- Drives the hollow input of a reducer in a robot's elbow, by toothed belt from a servo.
- Belt: HTD 5M, 12 mm wide, 500 mm long. The motor's pulley has 36 teeth, 144.8 mm away; this one must turn at three quarters of its speed.
- It sits on the end of a tube: a spigot 49 mm in diameter and 9 mm long, with six M4 threads on a 42 mm circle in its end.
- Right behind the spigot a 50 x 65 x 7 ball bearing sits on the tube, against a shoulder. Nothing else keeps it on.
- A cable sleeve that turns only slowly, 32 mm outside, passes through the middle.
- Torque here 3.2 N m continuous, 9.6 peak; 3300 rpm.
- A separate steel disc guides the belt on the open side.
- 300 a year.

Three quarters of the motor's speed means 48 teeth, and with these the 500 mm belt fits the centres. The torque is small and the speed high, so I use 6061-T6: turned, its standard grooves milled, tumbled to take the edges off, then anodised against belt wear.

The toothed part is 14 mm wide for the 12 mm belt. An 81 mm flange is turned on at the inner side. The outer side stays open, so the belt slips on before the steel disc is screwed there.

The hub also keeps the bearing on. It reaches 8.9 mm over the 9 mm spigot and stops 0.1 short of the inner ring; at 54 mm outside it stays on that ring.

The bore is 34 mm, 1 mm clear of the sleeve all round. Six M4 screws run through disc and pulley into the tube. At about 4 kN each, friction under them holds 6 × 4 × 0.15 × 21 = 76 N m, so no key is needed.

The model, in build123d:

```python
"""Input pulley."""

from math import cos, pi, radians, sin, sqrt, tan
from typing import NamedTuple
from build123d import *

UP, DOWN = Vector(0, 0, 1), Vector(0, 0, -1)
FAR = Vector(0, 1, 0)
FRONT, REAR = Vector(1, 0, 0), Vector(-1, 0, 0)
ORIGIN = Vector(0, 0, 0)


class BoltCircle(NamedTuple):
    """A circle of screws: pitch diameter, count, thread, angle of the first."""
    d: float
    count: int
    size: int
    first: float = 0


class Turned(NamedTuple):
    """A round shape along z: where it starts, then (diameter, up to z) for each step outside and inside."""
    start: float
    outside: list
    bore: list = []
    edge: float = 0.5


class Seat(NamedTuple):
    """A round machined floor, open toward `way` for `rise`; `cored` is the hole that it has before."""
    name: str
    way: Vector
    floor: Vector
    d: float
    rise: float
    cored: float = 0
    fit: bool = False


class Taper(NamedTuple):
    """The lead-in of a bore of `d` that an O-ring is pushed into; it opens toward `way`, and the mouth is cleared for `rise`."""
    name: str
    way: Vector
    mouth: Vector
    d: float
    rise: float


class Flat(NamedTuple):
    """A machined floor of any outline at `level`, open toward `way` for `rise`."""
    name: str
    way: Vector
    level: float
    outline: list
    rise: float


class Holes(NamedTuple):
    """Holes that open toward `way`. Kinds: drill, tap, tap through, ream, counterbore, countersink."""
    name: str
    way: Vector
    mouths: list
    d: float
    depth: float
    kind: str = "drill"
    fine: float = 0  # the pitch of a thread that isn't coarse

    @property
    def pitch(self):
        return self.fine or PITCH.get(self.d, 0)


class Pulley(NamedTuple):
    teeth: int
    bore: float
    length: float
    hub: float


def rect(u0, u1, v0, v1, r=0):
    """Outlines are corners (u, v, radius): (x, y) seen along z, (x, z) along y, (y, z) along x."""
    return [(u0, v0, r), (u1, v0, r), (u1, v1, r), (u0, v1, r)]


def spot(way, level, u=0, v=0):
    """The point (u, v) of an outline that lies square to `way` at `level`."""
    return Vector(level, u, v) if way.X else Vector(u, level, v) if way.Y else Vector(u, v, level)


def spots(way, level, places):
    return [spot(way, level, u, v) for u, v in places]


def ring(circle, u=0, v=0):
    turns = [radians(circle.first + 360 * k / circle.count) for k in range(circle.count)]
    return [(u + circle.d / 2 * cos(t), v + circle.d / 2 * sin(t)) for t in turns]


LEAD_IN = 0.8  # chamfer at the mouth of a pilot bore
TAPER_ANGLE, TAPER_LENGTH = 20, 2  # lead-in for an O-ring, ISO 3601-2; its edges are rounded by hand
TAPER_FLARE = TAPER_LENGTH * tan(radians(TAPER_ANGLE))
END_PLAY = 0.1  # of an inner ring between its shoulder and the piece that keeps it there
PITCH = {3: 0.5, 4: 0.7, 5: 0.8, 6: 1, 8: 1.25, 10: 1.5, 12: 1.75, 16: 2}
CLEAR = {3: 3.4, 4: 4.5, 5: 5.5, 6: 6.6, 8: 9, 10: 11, 12: 13.5, 16: 18}
KEY = {12: (4, 1.8), 14: (5, 2.3), 19: (6, 2.8), 22: (6, 2.8)}  # DIN 6885: width, depth in the hub
BELT_PITCH = 5
TOOTH_LENGTH = 14
PULLEY_FLANGE = 2
INPUT_PULLEY = Pulley(48, 34, 25 - END_PLAY, 54)
PULLEY_PILOT, PILOT_FLOOR = 49, TOOTH_LENGTH + PULLEY_FLANGE
PULLEY_SCREWS = BoltCircle(42, 6, 4)


def facing(point, way, across=None):
    return Plane(point, across or (FAR if way.X else FRONT), way)


def on(point, way, across=None):
    """Places a piece with its z along `way`."""
    return facing(point, way, across).location


def seen(outline, way):
    """An outline in the coordinates of the plane that faces `way`."""
    flip = -1 if way in (DOWN, FAR, REAR) else 1
    return [(u, flip * v, *r) for u, v, *r in outline]


def profile(outline):
    with BuildSketch() as sketch:
        Polygon(*[corner[:2] for corner in outline], align=None)
        for u, v, *r in outline:
            if r and r[0]:
                fillet(sketch.vertices().sort_by_distance((u, v, 0))[0], r[0])
    return sketch.sketch.face()


def prism(outline, way, level, depth, edge=0):
    """An outline at `level`, extruded toward `way`; `edge` rounds both ends."""
    with BuildPart() as part:
        extrude(profile(seen(outline, way)), depth, UP)
        if edge:
            fillet(part.faces().filter_by(Plane.XY).edges(), edge)
    return part.part.moved(on(spot(way, level), way))


def revolved(outline, way=UP, at=ORIGIN):
    """Corners (radius, along `way`, rounding) turned about the line through `at`."""
    with BuildPart() as part:
        revolve(Plane.XZ * profile(outline), Axis.Z)
    return part.part.moved(on(at, way))


def contour(shape):
    """Corners (radius, z) of a turned shape, along the outside and back along the bore, outer corners chamfered."""
    def side(steps):
        starts = [shape.start] + [z for _, z in steps[:-1]]
        return [p for (d, z), z0 in zip(steps, starts) for p in ((d / 2, z0), (d / 2, z))]
    corners, points = side(shape.outside) + side(shape.bore or [(0, shape.outside[-1][1])])[::-1], []
    for a, b, c in zip(corners[-1:] + corners, corners, corners[1:] + corners[:1]):
        back, on_ = Vector(a) - Vector(b), Vector(c) - Vector(b)
        size = min(shape.edge, back.length / 2.5, on_.length / 2.5)
        if b[0] and on_.cross(back).Z > 0 and size >= 0.2:
            points += [tuple(Vector(b) + leg.normalized() * size)[:2] for leg in (back, on_)]
        elif b[0] or a[0] or c[0]:
            points.append(b)
    return points


def turned(shape):
    return revolved(contour(shape))


def tap_drill(holes):
    return round(holes.d - holes.pitch + 0.001, 1)


def drilled_depth(holes):
    """How far the drill's full diameter goes."""
    return holes.depth + {"tap": 3 * holes.pitch, "ream": 2}.get(holes.kind, 0)


def removal(cut):
    """The solids that a machined feature takes away."""
    if isinstance(cut, Flat):
        return [prism(cut.outline, cut.way, cut.level, cut.rise)]
    if isinstance(cut, Seat):
        r, lead = cut.d / 2, LEAD_IN * cut.fit
        mouth = [(r, cut.rise - lead), (r + lead, cut.rise)] if lead else [(r, cut.rise)]
        return [revolved([(0, 0), (r, 0), *mouth, (0, cut.rise)], cut.way, cut.floor)]
    if isinstance(cut, Taper):
        r, start = cut.d / 2 + TAPER_FLARE, -TAPER_LENGTH
        return [revolved([(0, start), (cut.d / 2, start), (r, 0), (r, cut.rise), (0, cut.rise)], cut.way, cut.mouth)]
    r, deep = cut.d / 2, drilled_depth(cut)
    core = {"tap": tap_drill(cut) / 2, "ream": r - 0.1}.get(cut.kind, r)
    if cut.kind == "countersink":
        section = [(0, -r), (r, 0), (0, 0)]
    elif core < r:
        section = [(0, -deep), (core, -deep), (core, -cut.depth), (r, -cut.depth), (r, 0), (0, 0)]
    else:
        section = [(0, -deep), (r, -deep), (r, 0), (0, 0)]
    hole = revolved(section)
    return [hole.moved(on(mouth, cut.way)) for mouth in cut.mouths]


def machine(part, cuts):
    """Cuts machined features, one after the other, from the part that is being built."""
    shape = part.part
    for cut in cuts:
        shape = shape.cut(*removal(cut))
    add(shape, mode=Mode.REPLACE)


def keyway(d, z0, z1):
    return prism(rect(0, d / 2 + KEY[d][1], -KEY[d][0] / 2, KEY[d][0] / 2), UP, z0, z1 - z0)


GROOVE_DEPTH, GROOVE_R, GROOVE_FLANK, GROOVE_TIP = 2.16, 1.56, 7, 0.48  # the standard groove for HTD 5M: depth, bottom radius, angle of each flank, tip radius


def tip_r(pulley):
    return pulley.teeth * BELT_PITCH / (2 * pi) - 0.57


def flange_d(pulley):
    return round(2 * tip_r(pulley)) + 6


def groove_side(pulley):
    """One side of the groove that lies on x: its bottom, both ends of its flank, and where its rounded tip runs into the rim."""
    rim, along = tip_r(pulley), FRONT.rotate(Axis.Z, GROOVE_FLANK)
    out, bottom = UP.cross(along), FRONT * (rim - GROOVE_DEPTH)
    start = bottom + FRONT * GROOVE_R + out * GROOVE_R
    end = start + along * (sqrt((rim - GROOVE_TIP) ** 2 - (start.dot(out) + GROOVE_TIP) ** 2) - start.dot(along))
    return bottom, start, end, (end + out * GROOVE_TIP).normalized() * rim


def pulley_blank(pulley):
    bore = [(pulley.bore, PILOT_FLOOR), (PULLEY_PILOT, pulley.length)] if pulley is INPUT_PULLEY else [(pulley.bore, pulley.length)]
    return Turned(0, [(2 * tip_r(pulley), TOOTH_LENGTH), (flange_d(pulley), TOOTH_LENGTH + PULLEY_FLANGE), (pulley.hub, pulley.length)], bore, 0.3)


INPUT_PULLEY_CUTS = [Holes("screw", DOWN, spots(UP, 0, ring(PULLEY_SCREWS)), CLEAR[4], PILOT_FLOOR)]
pulley = INPUT_PULLEY

bottom, start, end, land = groove_side(pulley)
with BuildSketch() as gap:
    with BuildLine():
        RadiusArc(bottom, start, GROOVE_R)
        Line(start, end)
        RadiusArc(end, land, -GROOVE_TIP)
        Polyline(land, land + FRONT, (land.X + 1, 0))
        mirror(about=Plane.XZ)
    make_face()
with BuildPart() as part:
    add(turned(pulley_blank(pulley)))
    with BuildSketch():
        with PolarLocations(0, pulley.teeth):
            add(gap.sketch)
    extrude(amount=TOOTH_LENGTH, mode=Mode.SUBTRACT)
    if pulley is INPUT_PULLEY:
        machine(part, INPUT_PULLEY_CUTS)
    else:
        add(keyway(pulley.bore, 0, pulley.length), mode=Mode.SUBTRACT)

result = part.part
```
